- Houses a 60 A fused switch that plugs into overhead busway, and carries all its parts. Indoors, dry.
- Datum: centre of the back's outer face; x along, y across, z off the duct.
- End walls with 3 mm corners lap inside, outer faces at x ±215. Sides at y ±110; the cover seats at z 141.
- Back: insulating noses 22.3 x 19.3 at x -172, y 0 and ±57; M5 at x -188, -26, 99, 129, y ±74; 3 mm earth rivets at x -172, y 93, 100.
- Front, as x/z: conduits 44 at 115/51, 50 at 180/40; M5 at -92/94, -61/94, 72/57; M4 at -114/122, -100/122; staked 5 mm stud tails at -11/110, -26/92.
- Rear: 3 mm hinge rivets every 50 from x -175 to 175, z 115.
- Four duct brackets, at x -109 and 187, each pull 180 N at the back's edges.
- At most 2.7 kg; 1,500 a year.

Everything in the plug is located from this part, so the back and both long walls are one blank of DC01. The laser cuts all holes in one setting, and only two bends, 1.5 mm inside radius, come between them. Powder coat follows welding, with the earth faces masked.

- **Sheet, 1.5 mm.** About 0.205 m² x 1.5 mm x 7.85 gives 2.4 kg. At 2 mm it would be 3.2 kg, over the 2.7 allowed.
- **Length, 424 mm.** The channel stops 3 mm short of each end wall's outer face, just where that wall's rounded corner begins, so the walls can lap inside it.
- **Nose openings, 24 x 21 mm.** They leave 0.85 mm all round the moulded noses.
- **Small holes.** Screws get clearance: 5.5 mm for M5, 4.5 mm for M4. Rivets get 3.2 mm. The stud holes are only 5.15 mm, because a staked tail must fill its hole to stand firm.

The part in CadQuery (millimetres):

```python
"""Box. z = 0 is the back's outer face, but the heights among the constants count from 75 (STAND) below it."""

import cadquery as cq

SHEET = 1.5
COPPER = 2.5
KNEE = 2 * COPPER  # how far the wall holes are cut to each side of the wall's outer face
SMALL_RIVET = 3
RIVET_PLAY = 0.2
M4_HOLE = 4.5
M5_HOLE = 5.5
STUD_TAIL = 5
TAIL_PLAY = 0.15
LENGTH, WIDTH, DEPTH, STAND = 430, 220, 141, 75
TOP = STAND + DEPTH + SHEET
FRONT = -WIDTH / 2
CONDUITS = [(115, 126, 44), (180, 115, 50)]  # x, z, d: NEMA 250 trade sizes 1-1/4 and 1-1/2
LIP = 15
KNUCKLE = 6
HINGE_Z = TOP - LIP - KNUCKLE / 2 - 0.5
HINGE_HOLES = [(x, -9) for x in range(-175, 176, 50)]
EARTH_STUD = (72, 132)
POLE_PITCH = 57
STAB_X = -172
POLES = (-POLE_PITCH, 0, POLE_PITCH)
NOSE = (23, 20)
LINE_FEET = [(x, y) for x in (-188, -26) for y in (-74, 74)]
LOAD_FEET = [(x, y) for x in (99, 129) for y in (-74, 74)]
EARTH_Y = 83
EARTH_RIVETS = (10, 17)
KEEPER_SCREWS, SHELF_SCREWS = [(-114, 197), (-100, 197)], [(-92, 169), (-61, 169)]  # x, z on the front wall
CATCH_X = -11
CATCH_Z = 185
CATCH_STOP = (-15, -18)


def holes(d, places, plane="XY", depth=LENGTH):
    """Round holes that reach both ways from a plane."""
    return cq.Workplane(plane).pushPoints(places).circle(d / 2).extrude(depth, both=True)


def trough(width, depth, radius):
    """A block along x that stands on z = 0, with its two long bottom edges rounded."""
    return (
        cq.Workplane()
        .box(LENGTH - 4 * SHEET, width, depth, centered=(True, True, False))
        .edges("|X and <Z")
        .fillet(radius)
    )


front = cq.Plane((0, FRONT, -STAND), (1, 0, 0), (0, -1, 0))
back = cq.Plane((0, -FRONT, -STAND), (1, 0, 0), (0, -1, 0))

box = trough(WIDTH, DEPTH, 2 * SHEET).cut(
    trough(WIDTH - 2 * SHEET, DEPTH - SHEET, SHEET).translate((0, 0, SHEET))
)
for x, z, d in CONDUITS:
    box = box.cut(holes(d, [(x, z)], front, KNEE))
box = (
    box.cut(holes(M4_HOLE, KEEPER_SCREWS, front, KNEE))
    .cut(holes(STUD_TAIL + TAIL_PLAY, [(CATCH_X + x, CATCH_Z + z) for x, z in ((0, 0), CATCH_STOP)], front, KNEE))
    .cut(holes(M5_HOLE, [EARTH_STUD, *SHELF_SCREWS], front, KNEE))
    .cut(holes(SMALL_RIVET + RIVET_PLAY, [(x, HINGE_Z + z) for x, z in HINGE_HOLES], back, KNEE))
    .cut(holes(SMALL_RIVET + RIVET_PLAY, [(STAB_X, EARTH_Y + y) for y in EARTH_RIVETS]))
    .cut(holes(M5_HOLE, LINE_FEET + LOAD_FEET))
)

# openings for the noses
opening = cq.Sketch().rect(NOSE[0] + 1, NOSE[1] + 1).vertices().fillet(1)
box = box.cut(
    cq.Workplane().pushPoints([(STAB_X, pole) for pole in POLES]).placeSketch(opening).extrude(SHEET)
)

result = box
```
